A spray nozzle hangs on a rod under each of the drone's motors. You're designing its body, which takes liquid from the rod, passes it through a shut-off diaphragm and feeds the spray tip. Datum: rod axis, z = 0 at the rod's shoulder, z up.

- Rod: 13 mm shoulder; below it a spigot 11.5 mm long, 10.95 mm thick for the first 6 mm, then 9.95. Its O-ring, about 10.6 mm across before the bore squeezes it, sits at z = -8.5. An M3 cross screw along y, at x = 5.2, z = -4, locks it.
- Valve: axis along -x at z = -20, seat at x = -19. An 18.6 mm diaphragm is clamped there by an M20 x 1 cap.
- Tip: a screen with a 12 mm flange, 1 mm thick, enters from below at z = -44. Above the flange, a 10.48 mm collar reaches z = -40 and is pressed lightly into the bore, and an 8 mm thimble reaches z = -29. A quarter-turn cap hooks over two lugs, 20 mm across and 6.8 mm wide, tops at z = -41, pressing a flat seal, 15 mm across with an 8 mm bore, against the screen and the body's lower end with 60 N.

Pressure is 3.5 bar, with crop chemicals. 3,600 a year.

The body is mostly passages, so it is moulded in acetal, which stands water and many farm chemicals and cuts cleanly afterwards.

Liquid enters from the rod and goes sideways through a small feed at z = -14.4 into a ring-shaped room around the valve seat. When the diaphragm lifts, it crosses the seat and returns through the centre bore to the outlet. Three side cores form these ways from the valve's side. At least 1.4 mm of plastic separates inlet from outlet, so nothing bypasses the valve.

The waist is 13 mm across, which leaves walls of about 2 mm and avoids sink marks. The lugs slope at both sides, so the cap's ledges climb them as it turns.

The rod's seat is drilled after moulding, since an O-ring needs a true bore: 10 mm, with an 11 mm mouth 6.3 mm deep. The O-ring passes the screw's hole inside that wider mouth and isn't cut. The M20 x 1 thread is cut on a lathe: the mould's halves part along the valve's axis and could form it, but would leave a seam across it.

CAD program (CadQuery, mm):

```python
"""Nozzle body."""

import cadquery as cq

ROD_SEAT_D = 10
ROD_SEAT_L = 12
ROD_MOUTH_D, ROD_MOUTH_L = 11, 6.3  # wider than the O-ring, which so passes the cross hole untouched
COTTER_X = 5.2
COTTER_AT = 4
COTTER_SLOT = 3.1
NOZZLE_D, NOZZLE_L, VALVE_Z = 16, 44, -20
VALVE_D = 20
VALVE_SEAT_X = 19
BAYONET_Z = -41
BAYONET_R = 10
BAYONET_W = 6.8
BAYONET_RAMP = 1.1
SCREEN_FLANGE_D = 12
UP, DOWN = (0, 0, 1), (0, 0, -1)


def turned(profile, at=(0, 0, 0), along=UP):
    """Revolves (radius, height) points about an axis."""
    side = cq.Vector(1, 0, 0) if along[0] == 0 else cq.Vector(0, 1, 0)
    plane = cq.Plane(origin=at, xDir=side, normal=side.cross(cq.Vector(*along)))
    return cq.Workplane(plane).polyline(profile).close().revolve(360, (0, 0, 0), (0, 1, 0))


def rod_seat(body, z, way, cotter):
    """The drilled seat for a spigot of the rod, and the cross hole for its cotter."""
    r, mouth = ROD_SEAT_D / 2, ROD_MOUTH_D / 2
    seat = turned([(0, 0), (mouth, 0), (mouth, ROD_MOUTH_L), (r, ROD_MOUTH_L + 0.6 * (mouth - r)), (r, ROD_SEAT_L), (0, ROD_SEAT_L + 0.6 * r)], (0, 0, z), (0, 0, way))
    cross = cq.Workplane("XZ", origin=(COTTER_X, 0, z + way * COTTER_AT)).circle(cotter / 2).extrude(10, both=True)
    return body.cut(seat).cut(cross)


OUTLET_CORE = [(0, 0), (SCREEN_FLANGE_D / 2 + 0.1, 0), (SCREEN_FLANGE_D / 2 + 0.1, 1), (5.2, 1), (5, 13), (4.6, 14), (4.4, NOZZLE_L + VALVE_Z + 2), (0, NOZZLE_L + VALVE_Z + 2)]
VALVE_RING_CORE = [(3, 0), (7.5, 0), (7.3, VALVE_SEAT_X - 8), (5.8, VALVE_SEAT_X - 6), (3.3, VALVE_SEAT_X - 6)]
VALVE_PIN_CORE = [(0, 0), (1.6, 0), (1.4, VALVE_SEAT_X), (0, VALVE_SEAT_X)]
FEED_CORE = [(0, 0), (1.3, 0), (1.1, VALVE_SEAT_X), (0, VALVE_SEAT_X)]
FEED_Z = VALVE_Z + 5.6
INBOARD = (-1, 0, 0)
INLET_CORE = [(0, 0), (4.5, 0), (4.2, 1.5 - FEED_Z), (0, 1.5 - FEED_Z)]


def cut_valve_cores(body):
    """The ring room round the seat, the seat's bore to the outlet, and the feed from the inlet."""
    for profile, z in ((VALVE_RING_CORE, VALVE_Z), (VALVE_PIN_CORE, VALVE_Z), (FEED_CORE, FEED_Z)):
        body = body.cut(turned(profile, (-VALVE_SEAT_X, 0, z), (1, 0, 0)))
    return body


r = NOZZLE_D / 2
nozzle = turned([(0, 0), (r, 0), (r, -10.5), (r - 1.5, -12.5), (r - 1.5, -29), (r + 1, -31), (r + 1, -33), (r - 0.2, -33.5), (r - 0.2, -NOZZLE_L), (0, -NOZZLE_L)])
nozzle = nozzle.union(
    turned([(0, 0), (5, 0), (6, 3), (VALVE_D / 2, 8), (VALVE_D / 2, VALVE_SEAT_X - 1.4), (VALVE_D / 2 - 0.7, VALVE_SEAT_X - 0.6),
            (VALVE_D / 2 - 0.7, VALVE_SEAT_X), (0, VALVE_SEAT_X)], at=(0, 0, VALVE_Z), along=INBOARD)
)

# two lugs, with a ramp at each side
half = [(BAYONET_W / 2, -NOZZLE_L), (BAYONET_W / 2, BAYONET_Z - BAYONET_RAMP), (0.7, BAYONET_Z)]
lugs = (
    cq.Workplane("YZ")
    .polyline([*half, *((-y, z) for y, z in reversed(half))])
    .close()
    .extrude(BAYONET_R + 1, both=True)
    .intersect(cq.Workplane("XY").circle(BAYONET_R).extrude(-NOZZLE_L))
)
nozzle = nozzle.union(lugs)
nozzle = nozzle.union(
    turned([(0, -r), (3.5, -r), (3.7, 0), (3.5, r), (0, r)], at=(COTTER_X, 0, -COTTER_AT), along=(0, 1, 0))
)

nozzle = nozzle.cut(turned(INLET_CORE, along=DOWN))
nozzle = nozzle.cut(turned(OUTLET_CORE, (0, 0, -NOZZLE_L)))
nozzle = cut_valve_cores(nozzle)
nozzle = rod_seat(nozzle, 0, -1, COTTER_SLOT)

result = nozzle
```
